A rocking latch plate in a wafer pod's door is lifted at its inner end by a turning acetal ramp, and needs a rubbing point there. The plate is 3 mm aluminium with a reamed 4 mm through hole. Beneath it, when it lies flat, 1.8 to 2 mm are free above the ramp's disc, depending on the plate's play. The ramp's track is 4 mm wide. It passes under the hole in an arc of 26.5 mm radius, lifts the plate's end 4.4 mm and tilts it by 4.5 degrees, with 24 N at the end and 30 N in a jerk. No grease is allowed, and the point must last 30,000 openings. We need 10,000 a year.

Because the plate tilts while the ramp passes under it, a flat pad would ride on its edge. I give the button a spherical crown of 12 mm radius. The tilt moves the contact only 12 x sin 4.5° = 0.9 mm; the rest of the 10 mm head leaves room for the ramp's slope, which moves it further along the track.

The head is 1.8 mm high at the crown, so with the flat plate at its lowest it just meets the disc and doesn't lift the plate.

PEEK runs dry against acetal and is hard enough to keep a polished crown. Moulding gives the crown directly, with the gate on the rim, clear of the track.

The shank is 4.1 mm, pressed into the 4 mm hole with 0.1 mm of interference, and as long as the plate is thick, so nothing stands out on top. A 1.6 mm core hole keeps its wall even, and a 0.3 mm chamfer starts it in the hole. The load pushes the head against the plate, so the press only has to keep it from falling out.

CAD program (build123d, mm):

```python
"""Cam follower. A crowned button under the latch plate; it rides on the hub's ramp."""

from math import sqrt
from build123d import *

EDGE_R = 0.8
RUN = 0.3
FOLLOWER_D = 10
FOLLOWER_H = 1.8
FOLLOWER_R = 12
SHANK_D = 4
TIGHT = 0.1
PLATE_T = 3


def at_height(shapes, z):
    return shapes.filter_by(Plane.XY).filter_by_position(Axis.Z, z - 0.01, z + 0.01)


shank, rim = (SHANK_D + TIGHT) / 2, FOLLOWER_D / 2
rim_z = FOLLOWER_R - FOLLOWER_H - sqrt(FOLLOWER_R ** 2 - rim ** 2)
with BuildPart() as follower:
    with BuildSketch(Plane.XZ):
        with BuildLine():
            Polyline((0, -FOLLOWER_H), (0, 0), (EDGE_R, 0), (EDGE_R, PLATE_T), (shank, PLATE_T), (shank, 0), (rim, 0), (rim, rim_z))
            TangentArc((0, -FOLLOWER_H), (rim, rim_z), tangent=(1, 0))
        make_face()
    revolve(axis=Axis.Z)
    chamfer(at_height(follower.edges(), PLATE_T), RUN)

result = follower.part
```
